A rehabilitation platform stands on a floor frame with two parallel long steel tubes. This part ties them together at three places.

- The long tubes are 60 mm wide and 40 mm high with 6 mm corner radii. Their facing sides are 160 mm apart.
- The top must lie flush with theirs.
- At the rear, a sheet-metal tray of electrical gear, about 3 kg, is screwed to the top with two M5 screws, 50 mm either side of the middle. They must come out for service.
- At the middle place, a 16 mm post is welded to the centre of the top. A foot on the tread above can put 1,000 N on it.
- There too, an outrigger continues from each long tube's outer side to a levelling foot 350 mm from the middle. That foot takes up to 2 kN when the machine is pushed sideways.
- At the rear place, a 12 mm stud is welded to the back face.
- Indoors, under a closed cover.
- 450 a year, all three places alike.

The gap and the flush top fix a length of 160 mm and a height of 40 mm. I saw it square from 60 x 40 x 2.5 box tube in S235, which welds straight to the long tubes.

The post's 1,000 N at mid-span gives only 1,000 x 160 / 4 = 40 N m. The outrigger's foot asks more: 2,000 N x 0.27 m = 540 N m at the end of this tube. Over a section modulus of about 6 cm³ that is 90 MPa, well below the 235 MPa yield.

A 2.5 mm wall holds barely three turns of an M5 thread, too few for screws that come out for service. Two 7 mm holes, countersunk to 8 mm, therefore take blind rivet nuts, whose heads then lie flush under the tray. They are drilled in a jig at 50 mm either side of the middle. All three tubes get the holes, though only the rear one uses them: one part number is worth more than four holes saved.

CAD program (build123d, mm):

```python
"""Cross tube. Drawn on end: its length runs along Z from 0 at one end, and the top of the brief faces +Y."""

import math
from collections import namedtuple
from build123d import *

X = Vector(1, 0, 0)
Y = Vector(0, 1, 0)
SIDES = (1, -1)  # right, left
PITCH = {3: 0.5, 4: 0.7, 5: 0.8, 6: 1, 8: 1.25, 10: 1.5, 12: 1.75}
RIVET_NUT_D = 7


def tan(a): return math.tan(math.radians(a))


TUBE = (60, 40, 2.5)
LONG_X = 110
TRAY_SCREW_X = 50


def stand(at, way, across=None):
    """The place of a piece whose own z points along way."""
    way = Vector(way).normalized()
    across = Vector(across) if across is not None else (X if abs(way.X) < 0.9 else Y)
    return Plane(at, x_dir=across - way * across.dot(way), z_dir=way).location


def turned(*profile):
    """The solid that an outline of (radius, z) gives about Z."""
    with BuildPart() as p:
        with BuildSketch(Plane.XZ):
            with BuildLine():
                Polyline(*profile, close=True)
            make_face()
        revolve(axis=Axis.Z)
    return p.part


Bore = namedtuple("Bore", "at way d deep kind sink", defaults=("drill", 0))


def drill(bores):
    """Cuts the holes into the piece that is being built."""
    tools = []
    for b in bores:
        r = b.d / 2
        mouth = [(0, 0), (b.sink / 2, 0), (r, b.sink / 2 - r)] if b.sink else [(0, 0), (r, 0)]
        floor = [(r, b.deep), (0, b.deep + r * tan(31) * (b.kind == "pilot"))]
        if b.kind == "blind":
            core, end = (b.d - PITCH[b.d]) / 2, b.deep + 3 * PITCH[b.d]
            floor = [(r, b.deep), (core, b.deep), (core, end), (0, end + core * tan(31))]
        tools.append(stand(b.at, b.way) * turned(*mouth, *floor))
    if tools:
        add(tools, mode=Mode.SUBTRACT)


Cut = namedtuple("Cut", "kind sizes length bores mitre bevel corner", defaults=((), 0, 0, 2))


def rivet_hole(along, wall=TUBE[2]):
    return Bore(Vector(0, TUBE[1] / 2, along), -Y, RIVET_NUT_D, wall, "drill", RIVET_NUT_D + 1)


CROSS_L = 2 * LONG_X - TUBE[0]
CROSS_TUBE = Cut("box", TUBE, CROSS_L, [rivet_hole(CROSS_L / 2 + side * TRAY_SCREW_X) for side in SIDES])
cut = CROSS_TUBE

with BuildPart() as p:
    with BuildSketch(Plane.XY.offset(-60)):
        if cut.kind == "box":
            w, h, wall = cut.sizes
            RectangleRounded(w, h, cut.corner * wall)
            RectangleRounded(w - 2 * wall, h - 2 * wall, (cut.corner - 1) * wall, mode=Mode.SUBTRACT)
        elif cut.kind == "rect":
            Rectangle(*cut.sizes)
        else:
            Circle(cut.sizes[0] / 2)
            if cut.kind == "tube":
                Circle(cut.sizes[0] / 2 - cut.sizes[1], mode=Mode.SUBTRACT)
    extrude(amount=cut.length + 60)
    split(bisect_by=Plane((0, 0, 0), z_dir=(-tan(cut.mitre), -tan(cut.bevel), 1)))
    drill(cut.bores)

result = p.part
```
